Three things must be able to turn a breaker's trip shaft, which is 11.95 mm thick, and this lever on the shaft's left end collects them. The shaft has a 3 mm cross hole there, which at rest rises rearward at 45 degrees. Seen from the shaft's axis, a push button presses rearward 35 mm below with 30 N, a 4 mm solenoid pin, 2.1 mm farther right than the button, presses forward 35 mm above with up to 75 N, and an interlock rod of 9.3 mm rises by 13 mm from 4.2 mm below axis level, 47 mm behind the axis and 67 mm farther left than the button. A return spring hooks on 14 mm above the axis with 6 N, and 14 mm rubber stops meet the lower arm, in front 20 mm below the axis at rest and behind 35 mm down the arm after 17 degrees; it works indoors, and 1,500 are made a year.

Button and solenoid act only 2.1 mm apart sideways, so one sheet meets both, with the solenoid pin's axis 1.1 mm inside its edge, but the interlock rod stands 67 mm to the side. A flat lever with one folded arm reaches all three, so I cut it from 6.35 mm S235 and bend it once.

Two arms, 8 mm wide, run up and down from a 22 mm hub and end 41 mm from the axis, so the pins stay on them as they swing. The solenoid's 75 N bends the arm where it leaves the hub: 75 N x 24 mm over 68 mm³ is 27 MPa.

The third arm runs back and turns left behind the hub, passing 7 mm beyond the rod's axis. Its underside lies 0.2 mm above the resting rod. The full lift turns the shaft by about 16 degrees, just short of the stop.

A 3 mm cross pin through hub and shaft carries the torque. The sheet leaves about 1.7 mm beside its hole. A small boss above the hub takes the spring's post.

CAD program (CadQuery, mm):

```python
"""Trip lever. The interlock rod lifts its folded arm.

The origin lies on the shaft's axis, in the middle of the sheet; x points rearward, y up and z right.
INTERLOCK (rightward, rearward) and RELEASE_Y count from the breaker's middle and front, BUTTON_X leftward from its middle.
"""

from math import cos, radians, sin

import cadquery as cq

T_CROSS = 6.35
PIN_D = 12
POST_D = 4
BUTTON_X = 55
INTERLOCK = (-122, 92)
RELEASE_Y = 45
RELEASE_ARM = 35
RELEASE_W = 8
RELEASE_POST = 14
RELEASE_HUB = 22
RELEASE_TIP = RELEASE_ARM + 2
RELEASE_PIN_AT = 45


def release_lever(boss, diameter, hole):
    """The button pushes one arm, the coil the other."""
    hub = cq.Workplane("XY").circle(RELEASE_HUB / 2).extrude(T_CROSS / 2, both=True)
    arms = (
        cq.Workplane("XY")
        .slot2D(2 * RELEASE_TIP + RELEASE_W, RELEASE_W, 90)
        .extrude(T_CROSS / 2, both=True)
    )
    post = cq.Workplane("XY").moveTo(*boss).circle(diameter / 2).extrude(T_CROSS / 2, both=True)
    return hub.union(arms).union(post).moveTo(*boss).circle(hole / 2).cutThruAll()


blank, back = release_lever((0, RELEASE_POST), 10, POST_D), INTERLOCK[1] - RELEASE_Y - 1 + T_CROSS
inside = 9
outside = inside + T_CROSS

folded = (
    cq.Workplane("XZ")
    .moveTo(0, T_CROSS / 2)
    .hLineTo(back - outside)
    .tangentArcPoint((back, T_CROSS / 2 - outside), relative=False)
    .vLineTo(INTERLOCK[0] + BUTTON_X - 7)
    .hLineTo(back - T_CROSS)
    .vLineTo(-T_CROSS / 2 - inside)
    .tangentArcPoint((back - outside, -T_CROSS / 2), relative=False)
    .hLineTo(0)
    .close()
    .extrude(RELEASE_W / 2, both=True)
)

pin_way = (cos(radians(RELEASE_PIN_AT)), sin(radians(RELEASE_PIN_AT)), 0)
cross_pin = (
    cq.Workplane(cq.Plane(origin=(0, 0, 0), xDir=(0, 0, 1), normal=pin_way))
    .circle(1.5)
    .extrude(PIN_D, both=True)
)

lever = blank.union(folded).moveTo(0, 0).circle(PIN_D / 2).cutThruAll().cut(cross_pin)

result = lever
```
